At the lower end of a robot's vertical ball screw a 40-tooth HTD 5M wheel runs at up to 2250 rpm, and its belt, whose back lies on a 66 mm circle, must not creep off downward. The wheel has a 12 mm bore, stands 1.5 mm past the end of the shaft and still has to be held on by an M5 screw in that end, with an 8.5 mm head. The two runs of another belt cross 6 mm below the wheel's end face, 25 mm to either side of the axis; 200 pieces a year.

One disc can do both jobs: guide the belt and clamp the wheel. It lies on the wheel's end face, and because the wheel stands 1.5 mm past the shaft, the M5 screw presses the disc on the wheel.

A diameter of 69 mm stands 1.5 mm above the belt's back all round, enough to turn back a belt that creeps. The 5.5 mm hole is much smaller than the wheel's 12 mm bore, so the screw's head has solid metal under it.

The disc must bridge that bore without dishing, which asks for steel. At 3 mm thick it leaves 3 mm to the belt below.

It is laser-cut from mild steel, tumbled so that no burr cuts the belt, and zinc plated. Turning would add cost and nothing the belt needs.

CAD program (CadQuery, mm):

```python
"""Screw pulley flange."""

import math
import cadquery as cq

CLEAR = {3: 3.4, 4: 4.5, 5: 5.5, 6: 6.6, 8: 9, 10: 11, 12: 13.5}
BELT_PITCH = 5
BELT_LAND = 0.57
SCREW_TEETH = 40
RIM_H = 3
PULLEY_CAP_T = 3


def pitch_radius(teeth):
    return teeth * BELT_PITCH / (2 * math.pi)


def tip_radius(teeth):
    return pitch_radius(teeth) - BELT_LAND


SCREW_FLANGE_D = math.ceil(2 * (tip_radius(SCREW_TEETH) + RIM_H))
d = SCREW_FLANGE_D
hole = CLEAR[5]
high = PULLEY_CAP_T

result = cq.Workplane("XY").circle(d / 2).circle(hole / 2).extrude(high)
```
